- Carries the upper-arm cuff along an exoskeleton's arm bar, to suit arm length: 50 mm in steps of 10, for right and left arms.
- Datum: the floor of the bar's track, and the track's elbow end.
- Track: anodised aluminium, 112 long, 34 wide, 16 deep, corner radius 4.5. Its ends are the stops.
- Two slots in the floor, 5.3 wide and 8 either side of the middle, take shoulder screws, 5 across with M4 x 8 threads, from outside. The centres of the slots' round ends lie 6.5 and 105.5 from the elbow end.
- An index pin, 3 across, comes through one side wall, 56 from the elbow end and 6.5 above the floor. It reaches 4 mm in. The wall depends on the arm.
- Cuff: seat 18 above the floor, two M4 screws 20 apart along the middle, 24 from the elbow end at the longest setting.
- Load: 100 N sideways, 80 above the floor.
- No lubricant; sweat. 300 a year.

It must slide dry on anodised aluminium and still hold threads, so I mill it from acetal bar.

The length follows from the track: 112 less 50 of travel is 62. It is 33.8 wide, with 0.1 of play a side. Most of it is 12.9 thick and stays under the track's rim. Only a pad, 38 x 24, rises to the cuff's seat, 2 mm proud of the rim.

The load tries to roll it: 100 N × 80 mm is 8 N m. It tips over one edge and pulls on the far pair of guide screws, about 25 mm away, with some 160 N each. Over 8 mm of M4 thread acetal carries that. The two screws in each slot stand 48 apart.

Both sides have six index holes, 3.2 across and 4.5 deep at 10 mm pitch, so one piece suits either arm. The cuff's threads are 15 deep from the seat and stop short of the sole.

The part in CadQuery (millimetres):

```python
"""Cuff slide, at its longest setting.

x runs down the arm, and y = 0 is the track's middle. The track's elbow end lies on x = 284 and its floor on z = -6; the cuff's seat faces -z.
"""

import cadquery as cq

SIDES = {"right": 1, "left": -1}  # only the signs count here: the slide's long sides, +y and -y
BAR_W = 46
BAR_WALL = 6
TRACK_FLOOR = 6
CUFF_TRAVEL, CUFF_PITCH, INDEX_HOLE = 50, 10, 3.2
CUFF_SLIDE_X, CUFF_STEP, CUFF_SEAT = (222, 284), -19, -24
GUIDE_SCREWS = [(x, y) for x in (229, 277) for y in (-8, 8)]
PLUNGER_AT = (228, -12.5)
CUFF_X = 260
CUFF_SCREWS = (-10, 10)


half, sole = BAR_W / 2 - BAR_WALL - 0.1, -TRACK_FLOOR - 0.1
notches = [(PLUNGER_AT[0] + step, PLUNGER_AT[1]) for step in range(0, CUFF_TRAVEL + 1, CUFF_PITCH)]

slide = (
    cq.Workplane("XY", origin=(sum(CUFF_SLIDE_X) / 2, 0, CUFF_STEP))
    .box(CUFF_SLIDE_X[1] - CUFF_SLIDE_X[0], 2 * half, sole - CUFF_STEP, centered=(True, True, False))
    .edges("|Z")
    .fillet(4.6)
)
seat = (
    cq.Workplane("XY", origin=(CUFF_X, 0, CUFF_SEAT))
    .box(38, 24, sole - CUFF_SEAT, centered=(True, True, False))
    .edges("|Z")
    .fillet(5)
)
guide_holes = cq.Workplane("XY", origin=(0, 0, sole)).pushPoints(GUIDE_SCREWS).circle(4 / 2).extrude(-10)
cuff_holes = (
    cq.Workplane("XY", origin=(CUFF_X, 0, CUFF_SEAT))
    .pushPoints([(x, 0) for x in CUFF_SCREWS])
    .circle(4 / 2)
    .extrude(15)
)
slide = slide.union(seat).cut(guide_holes).cut(cuff_holes)
for s in SIDES.values():
    index_holes = (
        cq.Workplane("XZ", origin=(0, s * half, 0))
        .pushPoints(notches)
        .circle(INDEX_HOLE / 2)
        .extrude(s * 4.5)
    )
    slide = slide.cut(index_holes)

result = slide
```
